The turret turns on a robot's base and carries its shoulder. Datum: the vertical base axis, heights from the foot, x forward, y to the drive side.

- Reducer output, facing up at z 194: pilot 52 mm, 3 high; eight M5 on 66 mm; slot for a 4 mm dowel. A cable tube with a 44 mm flange drops onto it later.
- Lip seal 148 x 164 x 8 at z 160 to 168, running on the base.
- Stop pin on the base, 10 mm, 64 mm ahead of the axis at zero, up to z 178. Travel is ±170°.
- Shoulder axis across, at x 75, z 330. The upper arm, 109 mm wide and 66 mm in radius there, swings from -90° to +140°.
- Its hub: 64 mm pilot, face at y 76, eight M5 on 76 mm. Its trunnion: 90 mm, face at y -64, six M4 on 98 mm.
- Also screwed on: an M8 lifting eyebolt with a 15 mm shank on each cheek; rubber buffers with M4 studs, two of 16 x 28 mm behind and two of 20 x 8 mm in front; a cable liner with its clamp at y -71, on three M3.
- Zero mark on the base: a dimple at x 0, z 155, on the side away from the drive. The turret needs one above it.

Cables run from the tube to the trunnion, kept dry. Peak torques are 127 N m at the base and 200 N m at the shoulder. We build 2,000 a year.

Two cheeks, a cable room and a round skirt in one piece mean a casting: A356, sand cast with a core for the rooms and the fork, then milled from four sides and on an angle plate.

The cheeks stand 112 mm apart, but only on machined pads, 101 mm across. Elsewhere the cast face lies 2 mm further back, and the pads' sloping edges lead the arm in. The far cheek is a pocket for the cables, closed by a screwed cover.

An 8 mm floor bolts to the reducer. The 80 mm opening above it passes the tube's flange and the screw heads, which reach 74.5 mm across. Its lid seat stands 4 mm above the deck, so water drains away from the joint.

A 10 mm thick lug under the floor meets the stop pin. Half of each is 5 mm, and 10 mm at a radius of 64 is 9°, so contact comes at 171°. Tapped seats behind and on a front ramp take rubber buffers for the arm.

The threads of the rear buffers, the trunnion and the far eyebolt run through into the cable rooms. They go in with sealing compound, and the eyebolt stays in, or water reaches the cables.

The zero dimple on the skirt starts at y -86, because milling the cover's seat takes the skirt back to there. Started at y -87.4, by the cast face, its tip would reach only y -86.5 and miss the metal by 0.5 mm.

The model, in FreeCAD:

```python
"""Turret."""

import math
import FreeCAD as App
import Part
from FreeCAD import Vector

SHOULDER_X, SHOULDER_Z = 75, 330
WALL, DRAFT, STOCK = 5, 1.2, 2  # sand castings
FORK_RELIEF = 2  # the cast inside of a fork lies so far behind its machined pads, whose sloping edges lead the link in
LEAD_IN = 0.5  # chamfer of a seat
DOWEL_PRESS = 0.02
CLEARANCE = {3: 3.4, 4: 4.5, 5: 5.5, 6: 6.6, 8: 9, 10: 11}
PITCH = {3: 0.5, 4: 0.7, 5: 0.8, 6: 1, 8: 1.25, 12: 1.5, 20: 1.5}
CENTRE = ((0, 0),)


def top(z, x=0, y=0):
    return App.Placement(Vector(x, y, z), App.Rotation())


def under(z, x=0, y=0):
    return App.Placement(Vector(x, y, z), App.Rotation(Vector(1, 0, 0), 180))


def near(y, x=0, z=0):
    """Faces +Y; its second coordinate runs along -Z."""
    return App.Placement(Vector(x, y, z), App.Rotation(Vector(1, 0, 0), -90))


def far(y, x=0, z=0):
    """Faces -Y, at that distance from the middle; its coordinates are X and Z."""
    return App.Placement(Vector(x, -y, z), App.Rotation(Vector(1, 0, 0), 90))


def front(x, y=0, z=0):
    """Faces +X; its coordinates are Y and Z."""
    return App.Placement(Vector(x, y, z), App.Rotation(Vector(1, 1, 1), 120))


def raised(plane, by):
    """The plane moved along its normal."""
    return plane * App.Placement(Vector(0, 0, by), App.Rotation())


def polar(radius, angle):
    return radius * math.cos(math.radians(angle)), radius * math.sin(math.radians(angle))


def ring(pcd, count, start=0):
    return tuple(polar(pcd / 2, start + 360 * k / count) for k in range(count))


def flipped(points):
    return tuple((u, -v) for u, v in points)


def wrap(circles, inset=0):
    """The outline of a band laid anticlockwise round circles (x, y, r), moved inwards by the inset.

    A negative radius is a hollow corner, and a zero radius a sharp one."""
    angles = []
    for (x0, y0, r0), (x1, y1, r1) in zip(circles, circles[1:] + circles[:1]):
        angles.append(math.degrees(math.atan2(y1 - y0, x1 - x0) - math.acos((r0 - r1) / math.hypot(x1 - x0, y1 - y0))))
    joints = []
    for (x, y, r), a, b in zip(circles, angles[-1:] + angles[:-1], angles):
        turn = (b - a) % math.copysign(360, r)
        if r:
            spokes = [polar(r - inset, angle) for angle in (a, a + turn / 2, b)]
        else:
            spokes = [polar(-inset / math.cos(math.radians(turn / 2)), a + turn / 2)]
        joints.append([Vector(x + u, y + v, 0) for u, v in spokes])
    edges = []
    for joint, following in zip(joints, joints[1:] + joints[:1]):
        if len(joint) == 3:
            edges.append(Part.Arc(*joint).toShape())
        edges.append(Part.LineSegment(joint[-1], following[0]).toShape())
    return Part.Wire(edges)


def polygon(*corners):
    """The circles of an outline through corners (x, y) or (x, y, radius), anticlockwise."""
    circles = []
    for before, (x, y, *radius), after in zip(corners[-1:] + corners[:-1], corners, corners[1:] + corners[:1]):
        if not radius:
            circles.append((x, y, 0))
            continue
        a = math.degrees(math.atan2(y - before[1], x - before[0]))
        b = math.degrees(math.atan2(after[1] - y, after[0] - x))
        turn = (b - a + 180) % 360 - 180
        r = math.copysign(radius[0], turn)
        u, v = polar(r / math.cos(math.radians(turn / 2)), a + turn / 2 - 90)
        circles.append((x - u, y - v, r))
    return tuple(circles)


def prism(outline, height, taper=0):
    """Extrudes an outline from XY; a negative height goes down."""
    start = wrap(outline)
    if taper:
        end = wrap(outline, abs(height) * math.tan(math.radians(taper))).translated(Vector(0, 0, height))
        return Part.makeLoft([start, end], True, True)
    return Part.Face(start).extrude(Vector(0, 0, height))


def pad(outline, plane, height, taper=0):
    """Extrudes an outline from a plane; a negative height goes behind the plane."""
    return prism(outline, height, taper).transformed(plane.toMatrix())


def discs(d, plane, height, taper=0, at=CENTRE):
    """Round pads; a negative height goes behind the plane."""
    length, way = abs(height), Vector(0, 0, math.copysign(1, height))
    shapes = []
    for x, y in at:
        if taper:
            disc = Part.makeCone(d / 2, d / 2 - length * math.tan(math.radians(taper)), length, Vector(x, y, 0), way)
        else:
            disc = Part.makeCylinder(d / 2, length, Vector(x, y, 0), way)
        shapes.append(disc.transformed(plane.toMatrix()))
    return shapes


def slab_halves(outline, half, edge=0):
    """The far and the near half of a slab."""
    part = prism(outline, half, DRAFT)
    if edge:
        part = part.makeFillet(edge, [e for e in part.Edges if all(abs(v.Z - half) < 0.001 for v in e.Vertexes)])
    other = part.mirror(Vector(0, 0, 0), Vector(0, 0, 1))
    return [s.transformed(far(0).toMatrix()) for s in (part, other)]


def slab(outline, half, edge=0):
    """A side outline (X, Z), drafted both ways from the parting at Y = 0, with rounded edges."""
    far_half, near_half = slab_halves(outline, half, edge)
    return far_half.fuse(near_half)


def spin(profile, plane=App.Placement()):
    """Revolves corners (diameter, height) about the plane's normal."""
    points = [Vector(d / 2, 0, z) for d, z in profile]
    section = Part.Face(Part.makePolygon(points + points[:1]))
    return section.revolve(Vector(0, 0, 0), Vector(0, 0, 1), 360).transformed(plane.toMatrix())


def closest(wire, spot):
    return wire.distToShape(Part.Vertex(spot[0], spot[1], 0))[1][0][0]


def on_rim(outline, by, spots):
    """For each spot, the nearest point that lies so far inside the outline."""
    path = wrap(outline, by)
    points = [closest(path, spot) for spot in spots]
    return tuple((round(p.x, 1), round(p.y, 1)) for p in points)


def lugs(outline, at, d, plane, height, length=12, spread=2):
    """Round-ended tongues that run from each point out through the outline."""
    rim = wrap(outline)
    tongues = []
    for x, y in at:
        out = (closest(rim, (x, y)) - Vector(x, y, 0)).normalize()
        tongues.append(pad(((x, y, d / 2), (x + length * out.x, y + length * out.y, d / 2 + spread)), plane, height))
    return tongues


def holes(plane, at, d, depth, tap=0, sink=None, blind=False):
    """Drilled from a plane. tap: threaded depth, d being the thread; sink: counterbore (d, depth)."""
    drill = round(d - PITCH[d], 2) if tap else d
    full = tap or depth
    over = 0 if blind else 1
    wall = [(d, -full), (drill, -full), (drill, -depth - over)] if full < depth else [(d, -full - over)]
    if sink:
        above = 2 * STOCK
        mouth = [(sink[0], above), (sink[0], -sink[1]), (d, -sink[1])]
    else:
        above = 1
        mouth = [(d, above)]
    tool = spin([(0, above), *mouth, *wall, (0, -depth - over - 0.3 * drill * blind)][::-1])
    return [tool.transformed((plane * App.Placement(Vector(x, y, 0), App.Rotation())).toMatrix()) for x, y in at]


def tapped(plane, at, d, length, blind=True, sink=None):
    return holes(plane, at, d, length + round(2.5 * PITCH[d], 1) * blind, tap=length, sink=sink, blind=blind)


def clear(plane, at, d, depth):
    return holes(plane, at, CLEARANCE[d], depth)


def zero_mark(plane):
    """One of two dimples that stand side by side when their joint is at zero."""
    return holes(plane, CENTRE, 2, 0.3, blind=True)


def fork_pad(d, plane):
    """The cast pad on the inside of a fork; the plane is its finished face, and faces away from the gap."""
    return spin(((0, -STOCK), (d - 14, -STOCK), (d, FORK_RELIEF), (0, FORK_RELIEF)), plane)


def seat(plane, d, depth, fit=False):
    """A round pocket to depth below a plane. fit: H7, with a lead-in."""
    mouth = d + 2 * LEAD_IN * fit
    edge = [(d, -LEAD_IN), (mouth, 0)] * fit
    return [spin([(0, -depth), (d, -depth), *edge, (mouth, STOCK), (0, STOCK)], plane)]


def facing(plane, w, h, stock=STOCK):
    """Everything above the plane is faced off, within w x h."""
    return [Part.makeBox(w, h, stock + 1, Vector(-w / 2, -h / 2, 0)).transformed(plane.toMatrix())]


def back_face(plane, d, depth, width=5):
    """The far side of a wall, faced through its bore."""
    return discs(d, raised(plane, -depth), -width)


# strain wave unit, hollow size 25: its output face
R1_PILOT, R1_DOWEL = 52, 4
R1_TAPS = ring(66, 8)
R1_PIN = (polar(33, 22.5),)
J1_SEAL = (148, 164, 8)
BIG_SEAL = (90, 115, 9)
BIG_TRUNNION_D = 106
BIG_TRUNNION_SCREWS = ring(98, 6)
EYE_SHANK = 15
NECK_H = 168
J1_Z = 194
SKIRT_Z, SKIRT_D, SKIRT_STOCK, DECK_Z, DECK_D, TURRET_FLOOR = 160, 176, 3, 238, 156, 8
CHEEK_R, CHEEK_IN, CHEEK_OUT, CHEEK_SEAT, CHEEK_WEB = 66, 56, 90, 86, 64
CHEEK = ((SHOULDER_X, SHOULDER_Z, CHEEK_R), (-55, 235, 14), (-45, 200, 22), (49, 192, 14))
CHEEK_POCKET = ((SHOULDER_X, SHOULDER_Z, CHEEK_R - 8), (-54, 234, 7), (-52, 211, 7), (59, 211, 7))
CHEEK_SCREWS = on_rim(CHEEK, 5.5, ((139, 314), (126, 372), (75, 396), (20, 367), (-13, 319), (-47, 272), (-69, 216), (-24, 176), (42, 176), (76, 209), (107, 258)))
CHEEK_CAST, RAMP_X, RAMP_ANGLE = CHEEK_IN + FORK_RELIEF, 60, 48
RAMP = App.Placement(Vector(RAMP_X, 0, DECK_Z + STOCK), App.Rotation(Vector(0, 1, 0), RAMP_ANGLE))
RAMP_FOOT = RAMP.multVec(Vector(75, 0, 0))
SHOULDER_GAP = polygon((-100, DECK_Z + STOCK), (RAMP_X, DECK_Z + STOCK, 10), (RAMP_FOOT.x, RAMP_FOOT.z), (165, RAMP_FOOT.z), (165, 420), (-100, 420))
FRONT_BUFFER, FRONT_BUFFERS, BUFFER_SEAT = (20, 8), ((17, 34), (17, -34)), 3.2  # the upper arm meets them at 141 degrees
EYE_Y, EYE_LUG_Z = 70, 405  # the eye on the far cheek stands on a lug
EYE_LUG = polygon((SHOULDER_X - 22, EYE_LUG_Z - 17), (SHOULDER_X + 22, EYE_LUG_Z - 17), (SHOULDER_X + 13, EYE_LUG_Z + 2, 4), (SHOULDER_X - 13, EYE_LUG_Z + 2, 4))
LOOP_Y, GUIDE_WALL, CHEEK_LEAN = 73, 2, 34  # the harness loop of J2 stands on this plane, the floor of its guide and its liner
LINER = far(LOOP_Y - GUIDE_WALL, SHOULDER_X, SHOULDER_Z) * App.Placement(Vector(0, 0, 0), App.Rotation(Vector(0, 0, 1), -CHEEK_LEAN))  # its second coordinate runs up the cheek
LOOP_CLAMP, LINER_SCREWS = (-38, -126), ((34, -58), (-26, -62))
CAP_D = 90
HUB_SCREWS = ring(76, 8, 34.5)
HUB_D = 64
HUB_Y = 76
SHOULDER_PAD = 108
LID_D, LID_HOLE, LID_Z, LID_SCREWS = 100, 80, 244, ring(90, 8, 22.5)  # the lid's seat stands above the deck and sheds liquid
TURRET_EARTH = polar(33, 157.5)
STOP_LUG, STOP_LUG_T = polygon((-82, NECK_H + 2), (-56, NECK_H + 2), (-52, J1_Z - 1), (-82, J1_Z - 1)), 10  # meets the base's pin at 171 degrees
J2_NEAR, J2_FAR = near(0, SHOULDER_X, SHOULDER_Z), far(0, SHOULDER_X, SHOULDER_Z)
TURRET_CUTS = {
    "cover seat": facing(far(CHEEK_SEAT, 36, 278), 220, 246, 3),
    "trunnion face": seat(raised(J2_FAR, CHEEK_WEB + STOCK), BIG_TRUNNION_D + 1, STOCK),
    "trunnion bore": seat(raised(J2_FAR, CHEEK_WEB), BIG_SEAL[0], CHEEK_WEB - CHEEK_IN + STOCK + 1, fit=True),
    "far pad": back_face(raised(J2_FAR, CHEEK_WEB), SHOULDER_PAD, CHEEK_WEB - CHEEK_IN),
    "trunnion screws": tapped(raised(J2_FAR, CHEEK_WEB), BIG_TRUNNION_SCREWS, 4, CHEEK_WEB - CHEEK_IN, False),
    "cover screws": tapped(far(CHEEK_SEAT), CHEEK_SCREWS, 3, 8.5),
    "liner screws": tapped(LINER, (LOOP_CLAMP, *LINER_SCREWS), 3, 9, sink=(15, 0)),
    "hub recess": seat(raised(J2_NEAR, CHEEK_OUT), CAP_D + 1, CHEEK_OUT - HUB_Y),
    "hub bore": seat(raised(J2_NEAR, HUB_Y), HUB_D, HUB_Y - CHEEK_IN + STOCK + 1, fit=True),
    "near pad": back_face(raised(J2_NEAR, HUB_Y), SHOULDER_PAD, HUB_Y - CHEEK_IN),
    "hub screws": tapped(raised(J2_NEAR, HUB_Y), HUB_SCREWS, 5, 12),
    "skirt": facing(under(SKIRT_Z), 182, 182, SKIRT_STOCK),
    "seal bore": seat(under(SKIRT_Z), J1_SEAL[1], J1_SEAL[2], fit=True),
    "output face": seat(under(J1_Z - STOCK), 96, STOCK),
    "pilot": seat(under(J1_Z), R1_PILOT, TURRET_FLOOR + 3, fit=True),
    "screw seat": back_face(under(J1_Z), 78, TURRET_FLOOR),
    "output screws": clear(under(J1_Z), R1_TAPS, 5, TURRET_FLOOR + STOCK),
    "dowel": holes(under(J1_Z), flipped(R1_PIN), R1_DOWEL - DOWEL_PRESS, TURRET_FLOOR + STOCK),
    "earth": tapped(under(J1_Z), flipped((TURRET_EARTH,)), 4, TURRET_FLOOR + STOCK, False),
    "lid seat": seat(top(LID_Z + STOCK), LID_D + 3, STOCK),
    "lid screws": tapped(top(LID_Z), LID_SCREWS, 4, 8.5),
    "buffer": tapped(top(DECK_Z + STOCK), ((-49, 38), (-49, -38)), 4, 9, False, sink=(17, 1)),
    "front buffers": tapped(RAMP, FRONT_BUFFERS, 4, BUFFER_SEAT + 7.5, sink=(FRONT_BUFFER[0] + 1, BUFFER_SEAT)),
    "eyebolt": tapped(top(SHOULDER_Z + CHEEK_R - 1), ((SHOULDER_X, EYE_Y),), 8, EYE_SHANK + 4, sink=(18, 1.5)),
    "far eyebolt": tapped(top(EYE_LUG_Z), ((SHOULDER_X, -EYE_Y),), 8, EYE_SHANK + 3, False, sink=(18, 1.5)),
    "J1 zero mark": zero_mark(far(CHEEK_SEAT, 0, SKIRT_Z + 4)),  # the cover seat's facing flattens the skirt here
    "J2 zero mark": zero_mark(front(SHOULDER_X + CHEEK_R - 1.2, -CHEEK_CAST - 3, SHOULDER_Z)),
}


def shoulder_gap():
    part = slab(SHOULDER_GAP, CHEEK_CAST)
    for side in (J2_NEAR, J2_FAR):
        part = part.cut(fork_pad(SHOULDER_PAD, raised(side, CHEEK_IN)))
    return part.cut(discs(LID_D + 2, top(DECK_Z), LID_Z + STOCK - DECK_Z, 5))


def turret_body():
    part = spin(((0, SKIRT_Z - SKIRT_STOCK), (160, SKIRT_Z - SKIRT_STOCK), (SKIRT_D + 0.5, SKIRT_Z - STOCK), (DECK_D - 2, DECK_Z + 8), (0, DECK_Z + 8)))
    part = part.fuse(slab_halves(CHEEK, CHEEK_OUT, 7)[1])
    part = part.fuse(pad(CHEEK, far(0), CHEEK_SEAT + STOCK, DRAFT))
    part = part.fuse(pad(EYE_LUG, far(0), EYE_Y + 11, DRAFT))
    part = part.cut(shoulder_gap())
    part = part.cut(spin(((0, CHEEK_IN - STOCK), (HUB_D - 6, CHEEK_IN - STOCK), (HUB_D - 4, HUB_Y + STOCK), (CAP_D - 5, HUB_Y + STOCK), (CAP_D - 3, CHEEK_OUT), (0, CHEEK_OUT)), J2_NEAR))
    return part.removeSplitter()


def turret_room():
    floor, roof, boss = J1_Z + TURRET_FLOOR + STOCK, DECK_Z - 7, LOOP_Y - GUIDE_WALL - CHEEK_CAST
    cut_depth = CHEEK_SEAT + STOCK - CHEEK_CAST - WALL
    part = pad(CHEEK_POCKET, far(CHEEK_SEAT + STOCK), -cut_depth, DRAFT)
    part = part.cut(lugs(CHEEK, CHEEK_SCREWS, 8, far(CHEEK_SEAT + STOCK), -cut_depth))
    part = part.cut(discs(122, raised(J2_FAR, CHEEK_IN), CHEEK_WEB - CHEEK_IN + STOCK, 5))
    part = part.fuse(discs(BIG_SEAL[0] - 4, raised(J2_FAR, CHEEK_IN - STOCK), CHEEK_WEB - CHEEK_IN + 2 * STOCK, DRAFT))
    part = part.cut(discs(12, raised(LINER, -boss), boss + STOCK, 3, (LOOP_CLAMP, *LINER_SCREWS)))
    part = part.fuse(pad(((108, 286, 8), (21, 341, 8), (-54, 234, 8), (-51, 213, 8), (61, 213, 8)), far(-CHEEK_CAST - WALL), CHEEK_CAST + 2 * WALL - CHEEK_OUT, DRAFT))
    part = part.cut(discs(102, raised(J2_NEAR, CHEEK_IN), CHEEK_OUT))
    part = part.fuse(slab(polygon((-60, floor, 5), (63, floor, 5), (69, floor + 13, 5), (58, roof, 5), (-62, roof, 5)), CHEEK_IN + 14, 3))
    part = part.fuse(spin(((0, floor), (146, floor), (138, roof - 10), (0, roof - 10))))
    sector = pad(polygon((0, 0), (-100, 100), (-100, -100)), top(roof - 10), 10, 7)
    part = part.fuse(discs(138, top(roof - 10), 10, 7)[0].common(sector))
    part = part.cut(discs(26, RAMP, -17, 20, FRONT_BUFFERS))
    part = part.fuse(spin(((0, SKIRT_Z - SKIRT_STOCK), (160, SKIRT_Z - SKIRT_STOCK), (159, 172), (156, J1_Z - 6), (148, J1_Z - STOCK), (47, J1_Z - STOCK),
                           (47, floor + 1), (LID_HOLE, floor + 1), (LID_HOLE, LID_Z + 6), (0, LID_Z + 6))))
    part = part.cut(slab(STOP_LUG, STOP_LUG_T / 2))
    return part.removeSplitter()


part = turret_body().cut(turret_room())
for tools in TURRET_CUTS.values():
    part = part.cut(tools)

result = part.removeSplitter()
Part.show(result)
```
